The hub ties a motor shaft to the friction disc of its brake. The disc must turn with the shaft yet slide freely along it. Datum: the shaft's shoulder, z towards the free end.

- Torque: 0.3 N m, reversing.
- Shaft: 5.98 mm across, 16.5 mm long. A key 2 mm wide, 8 mm long, is centred at z 5.5, its top 3.8 mm from the axis. On the same side a flat, 2.5 mm from the axis, runs from z 11 to the end.
- Disc: 2 mm thick, at z 0.8 to 2.8 when new, with a 12.2 mm square hole, corners 1.6 mm in radius.
- A fixed plate with an 18 mm bore surrounds z 4.3 to 7.8.
- The hub goes on last, from the free end, and must come off for service.
- 3,000 a year.

A square drives the disc and still lets it slide. I mill it 12 mm across over the first 5 mm of a 15 mm round hub, so there is 0.2 mm of play and length to spare behind the disc. The square's corners keep the 15 mm turned diameter, which clears the rounded corners of the disc's hole.

Behind the square the hub stays 15 mm across. It passes the fixed plate with 1.5 mm to spare all round.

The 6 mm bore slides on by hand up to the shoulder. A 2 mm keyway carries the torque, only 0.3 N m / 3 mm = 100 N, and leaves 2 mm of steel under the square's flat. At z 13.5 an M3 set screw bears on the shaft's flat and keeps the hub in place, yet lets it off for service.

Such loads need no hard steel, so I turn it from free-cutting bar and blacken it.

CAD program (CadQuery, mm):

```python
"""Brake hub."""

import cadquery as cq

LEAD_IN = 0.3
TAIL_AT = 222
BRAKE_HUB_AT = 205.5
BRAKE_HUB_D = 15
BRAKE_HUB_BORE = 6
SQUARE = 12
SQUARE_L = 5
BRAKE_HUB_L = TAIL_AT - BRAKE_HUB_AT
HUB_KEY_W = 2
HUB_KEYWAY_TOP = 4
SET_SCREW_AT = 219

hub = (
    cq.Workplane("XY")
    .circle(BRAKE_HUB_D / 2)
    .circle(BRAKE_HUB_BORE / 2)
    .extrude(BRAKE_HUB_L)
    .faces("<Z or >Z")
    .edges()
    .chamfer(LEAD_IN)
)

around_square = cq.Workplane("XY").circle(BRAKE_HUB_D).rect(SQUARE, SQUARE).extrude(SQUARE_L)
keyway = cq.Workplane("XY").box(HUB_KEYWAY_TOP, HUB_KEY_W, BRAKE_HUB_L, centered=(False, True, False))
set_screw = (
    cq.Workplane("YZ")
    .center(0, SET_SCREW_AT - BRAKE_HUB_AT)
    .circle(1.5)
    .extrude(BRAKE_HUB_D / 2)
)

result = hub.cut(around_square).cut(keyway).cut(set_screw)
```
